- Upper support for the two folding blades of a 762 mm multicopter propeller; the hub below is the lower one.
- Datum: the rotor's axis. The blades pivot on 8 mm shoulder bolts at x = ±28, with 12 mm heads that bear on this part from above.
- Between the blades it rests on the hub's block, 23 mm along x and 24 mm wide. Four M3 screws pass there into the motor, on a 23 mm circle at 45 degrees to x.
- At top speed, about 4,400 rpm, each blade pulls outward with an estimated 2.4 kN. The blade's middle lies almost halfway between the two supports.
- A disc spring round each bolt pushes up with 135 N.
- Must not unbalance the rotor. Outdoors, in spray mist. 1,600 a year.

Held only from below, each bolt would bend like a peg under 2.4 kN. With a second support above, each side takes about half, 1.2 kN.

A flat plate is enough: 7075, 3 mm thick, 24 mm wide like the hub's block, with round ends centred on the pivots, 80 mm long in all. Beside a pivot hole 16 x 3 = 48 mm² remain, so the pull makes 25 MPa there. On the bolt it is 1,200 / (8 x 3) = 50 MPa. Both are low for this alloy, which suits a load that returns with every flight.

The outline is laser-cut. A laser edge is too rough and tapered for a fitted bolt, so the two pivot holes are cut small and reamed to 8 mm. The four screw holes are plain 3.4 mm clearance. Bare 7075 pits in spray mist, and cracks start from pits, so the plate is anodised last; the pivot holes must measure 8 mm after that. The shape is the same after half a turn, so it balances by itself and can't be fitted the wrong way round.

CAD program (OpenSCAD, mm):

```openscad
// Hub plate.

$fn = 96;

eps = 0.01;

clear_3 = 3.4;  // ISO 273 medium
hub_pcd = 23;
hub_w = 24;
top_plate_t = 3;
pivot_r = 28;
pivot_d = 8;

pivots = [[pivot_r, 0], [-pivot_r, 0]];

// Places its children evenly around a circle of that diameter.
module circle_of(diameter, count = 4, start = 45) {
    for (k = [0 : count - 1])
        rotate([0, 0, start + k * 360 / count])
            translate([diameter / 2, 0, 0])
                children();
}

module hole(d) {
    translate([0, 0, -eps])
        cylinder(d = d, h = top_plate_t + 2 * eps);
}

difference() {
    linear_extrude(height = top_plate_t)
        hull()
            for (p = pivots)
                translate(p)
                    circle(d = hub_w);

    circle_of(hub_pcd)
        hole(clear_3);

    for (p = pivots)
        translate(p)
            hole(pivot_d);
}
```
